- Job: holds the home switch of a printer's crossbeam and stops the beam just after the switch trips. One a year.
- Datum: a no. 6-32 threaded hole in the roof of a fixed tube; z up from the roof. The beam comes from -x. The tube's side wall is at x = -11.4 mm.
- Switch: 20 × 10 × 6.4 mm, two 2.35 mm holes 9.5 apart. The plunger stands 8.9 mm from the hole line, trips after 0.5 mm and bottoms at 1.0.
- The beam's finger presses the plunger. It is 12 mm high from roof level, spans y = -21 to 6, and its face is 4.1 mm ahead of the beam's rail. It is set by swinging it on its screw, about 0.24 mm a degree.
- Rail: upright flat face from z = -39.6 to -15.6. Screw heads, 7.6 mm across, stand on it at y = -40.5 and -0.5.
- Stalled motors push with 96 N. None of this may reach the switch.
- Up to 50 °C.

Switch and stop have to agree within tenths of a millimetre, so they share one piece. The rail should land after the switch trips at 0.5 mm and before the plunger bottoms at 1.0. I choose 0.9. With the switch's holes at x = -9.5, the stop face is at -9.5 - 8.9 + 0.9 - 4.1 = -21.6 mm. That leaves 0.1 mm before the plunger bottoms, which printed parts don't hold by themselves. So the finger is set on assembly: with a 0.4 mm feeler between rail and stop, the switch must just trip.

The stop is a leg hanging down the tube's wall. It lies flat against the wall, so the push goes straight through 10.2 mm of plastic into the tube. The contact is 16 × 10 mm, and 96 N on it is 0.6 N/mm². It spans y = -24 to -8, between the rail's screw heads.

The plate is 7.6 mm thick, which puts the plunger 10.8 mm up, within the finger's 12. One screw holds it, and a lip over the tube's edge stops it turning.

It is solid ABS, printed upside down, so that lip and leg grow upward without support.

CAD program (FreeCAD, mm):

```python
"""Switch bracket. Its leg lies against the fixed tube's wall and takes the motors' full push, so that finger and switch take none of it."""

import FreeCAD as App
import Part
from FreeCAD import Vector

INCH = 25.4
SIDES = (1, -1)  # back, front
NO_6_CLEAR = 3.7
PROFILE = 40
PLATE_T = INCH / 4
PLATE_TOP = PROFILE + PLATE_T
SEAT_DEEP = 1
X_RAIL_Z = 81.5
BLOCK_H = 14
Y_BLOCK_ALONG = 28
TUBE = 2 * INCH
Y_RAIL_Z = PLATE_TOP - SEAT_DEEP
REGISTER = 1  # the beam's tubes sit this far down over their guide blocks; the fixed tube is level with them
TUBE_Z = Y_RAIL_Z + BLOCK_H - REGISTER
TUBE_TOP = TUBE_Z + TUBE
FINGER_REACH = 29.5
LIP_H = 4  # hangs over the tube's edge and keeps the bracket from turning
BUFFER_W, BUFFER_H, BUFFER_RAMP = 16, 10, 8  # the bracket's leg, which stops the X rail
BRACKET_T, BRACKET_LEFT, BRACKET_RIGHT, BRACKET_IN, BRACKET_OUT, BRACKET_R = 7.6, 15, 8.5, 6, 27, 4
SWITCH_DX, SWITCH_DY, SWITCH_PILOT = -9.5, -16, 1.7
SWITCH_HOLES = 9.5
PLUNGER_FREE = 8.9
PLUNGER_PRESSED = 0.9
HOME_HOLE = Y_BLOCK_ALONG / 2  # from the tube's middle to the threaded hole in its roof
TUBE_EDGE = TUBE / 2 - HOME_HOLE
FINGER_LEAD = FINGER_REACH - TUBE_EDGE - BLOCK_H  # the finger's face stands so far ahead of the X rail
BUFFER_X = SWITCH_DX - PLUNGER_FREE + PLUNGER_PRESSED - FINGER_LEAD
SWITCH_SCREWS = [(SWITCH_DX, SWITCH_DY + s * SWITCH_HOLES / 2) for s in SIDES]

length, pad = BRACKET_IN + BRACKET_OUT, X_RAIL_Z - TUBE_TOP

plate = Part.makeBox(BRACKET_LEFT + BRACKET_RIGHT, length, BRACKET_T, Vector(-BRACKET_LEFT, -BRACKET_OUT, 0))
plate = plate.makeFillet(BRACKET_R, [e for e in plate.Edges if e.BoundBox.ZLength > BRACKET_T / 2])

lip = Part.makeBox(BRACKET_LEFT - TUBE_EDGE, length - 2 * BRACKET_R, LIP_H,
                   Vector(-BRACKET_LEFT, -BRACKET_OUT + BRACKET_R, -LIP_H))

profile = [
    (-TUBE_EDGE, 0),
    (-BRACKET_LEFT, 0),
    (-BRACKET_LEFT, pad + BUFFER_RAMP),
    (BUFFER_X, pad),
    (BUFFER_X, pad - BUFFER_H),
    (-TUBE_EDGE, pad - BUFFER_H),
]
points = [Vector(x, SWITCH_DY - BUFFER_W / 2, z) for x, z in profile]
leg = Part.Face(Part.makePolygon(points + points[:1])).extrude(Vector(0, BUFFER_W, 0))

bracket = plate.multiFuse([lip, leg]).removeSplitter()

holes = [Part.makeCylinder(NO_6_CLEAR / 2, BRACKET_T)]
holes += [Part.makeCylinder(SWITCH_PILOT / 2, BRACKET_T, Vector(x, y, 0)) for x, y in SWITCH_SCREWS]

result = bracket.cut(holes)
Part.show(result)
```
